We need the plate that joins a welding robot's foot to its track carriage. Datum: the foot's axis on the plate's top face; x across the track, y along it.

- Foot: 190 mm across, four M8 screws on a 170 mm circle at 45°, entering 17 mm; 8 mm pins at (10, ±60).
- A ferrite under the foot, 27 mm across and 32 long, lies along x, centred at x 63, and dips 6.5 mm below the top face.
- Carriage, underneath: 100 mm wide, centred at x −30, M8 threads at x −68 and 8, y ±104. It ends at y ±180, in caps that rise 16 mm above its top.
- Energy chain's end link, underneath: 93 mm wide, M5 screws at (78, 74) and (134, 74).
- Feeder shelf, on top: M8 screws at x −84 and −34, y 132 and 166. It carries 13.5 kg centred at y 500.

The arm tilts the foot with up to 490 N m, at which its shoulder brake slips. Workshop dust and spatter. 1,000 a year.

The foot and chain overhang the narrow carriage, so this is a bending job. I mill the plate from 25 mm 6061-T6 tooling plate and anodise it.

Tilting puts 490 / 0.12 = 4,080 N on the outer pair of foot screws. They stand 52 mm outside the nearer carriage screws, which makes 212 N m. Across that line, less its holes, the plate sees 10 MPa. The thickness also gives the foot's M8 screws 17 mm of thread, over two diameters, and the chain's M5 screws blind threads 11 mm deep.

The main field is 250 × 230 mm, and reaches the chain link's outer edge to within 0.5 mm. A tail 78 mm wide runs on to y 179 for the shelf, 1 mm short of the carriage's cap. It lies on the carriage, which props it under the feeder's load; even if it stood free, its root would see only 13.5 × 9.81 × 0.385 = 51 N m, or 6 MPa.

A pocket 34 mm square and 6.5 mm deep takes the ferrite. All corners of the outline have a 10 mm radius, including the one inside the tail.

The model, in build123d:

```python
"""Adapter plate."""

from build123d import *

FOOT_PCD = 170
FOOT_NOTCH = 14
FERRITE = (27, 32)
FERRITE_X = 63
FOOT_PIN_X = 10
FOOT_PIN_SPAN = 120
TAIL_X = -59
SHELF_FROM = 119
SHELF_LAP = 60
SHELF_HOLES = (50, 34)
TRACK_X = -30
CARRIAGE_HOLES = (76, 208)
DECK_X, DECK_L, DECK_T = (-98, 152), 230, 25
CHAIN_X = 106
CHAIN_FROM = 50
CHAIN_END = 48
CHAIN_HOLES = 56
PITCH = {2.5: 0.45, 3: 0.5, 4: 0.7, 5: 0.8, 6: 1, 8: 1.25, 10: 1.5}
DOWN = (Align.CENTER, Align.CENTER, Align.MAX)
FLIP = Rot(180, 0, 0)


def spaced(count, start=0):
    return [start + 360 * k / count for k in range(count)]


def around(radius, angles, z, facing=Location()):
    """Hole mouths on a circle; each one's z points out of the hole."""
    return [Rot(0, 0, a) * Pos(radius, 0, z) * facing for a in angles]


def grid(across, along, z, x=0, y=0, facing=Location()):
    return [Pos(x + u, y + v, z) * facing for u in sorted({-across / 2, across / 2}) for v in sorted({-along / 2, along / 2})]


def drill(spots, d, depth):
    with Locations(*spots):
        Cylinder(d / 2, depth, align=DOWN, mode=Mode.SUBTRACT)


def tap(spots, d, depth):
    """A blind thread, its core drilled two pitches deeper."""
    drill(spots, d, depth)
    drill(spots, round(d - PITCH[d], 2), depth + 2 * PITCH[d])


def foot_bolts(z):
    return around(FOOT_PCD / 2, spaced(4, 45), z)


def foot_pins(facing=Location()):
    return grid(0, FOOT_PIN_SPAN, 0, x=FOOT_PIN_X, facing=facing)


SHELF_SPOTS = grid(*SHELF_HOLES, 0, x=TAIL_X, y=SHELF_FROM + SHELF_LAP / 2)
FERRITE_BED = (FERRITE[0] - FOOT_NOTCH) / 2


def ferrite_bed():
    with BuildSketch() as plan:
        with Locations((FERRITE_X, 0)):
            RectangleRounded(FERRITE[1] + 2, FERRITE[0] + 7, 5.5)
    return plan.sketch


(left, right), half, tail = DECK_X, DECK_L / 2, (2 * TAIL_X - DECK_X[0], SHELF_FROM + SHELF_LAP)  # a tail carries the feeder's shelf
with BuildPart() as part:
    with BuildSketch() as plan:
        Polygon((left, -half), (right, -half), (right, half), (tail[0], half), tail, (left, tail[1]), align=None)
        fillet(plan.vertices(), 10)
    extrude(amount=-DECK_T)
    extrude(ferrite_bed(), -FERRITE_BED, mode=Mode.SUBTRACT)
    drill(SHELF_SPOTS, 8, DECK_T)
    drill(foot_bolts(0), 8, DECK_T)
    drill(foot_pins(), 8, DECK_T)
    drill(grid(*CARRIAGE_HOLES, 0, x=TRACK_X), 9, DECK_T)
    tap(grid(CHAIN_HOLES, 0, -DECK_T, x=CHAIN_X, y=CHAIN_FROM + CHAIN_END / 2, facing=FLIP), 5, 11)

result = part.part
```
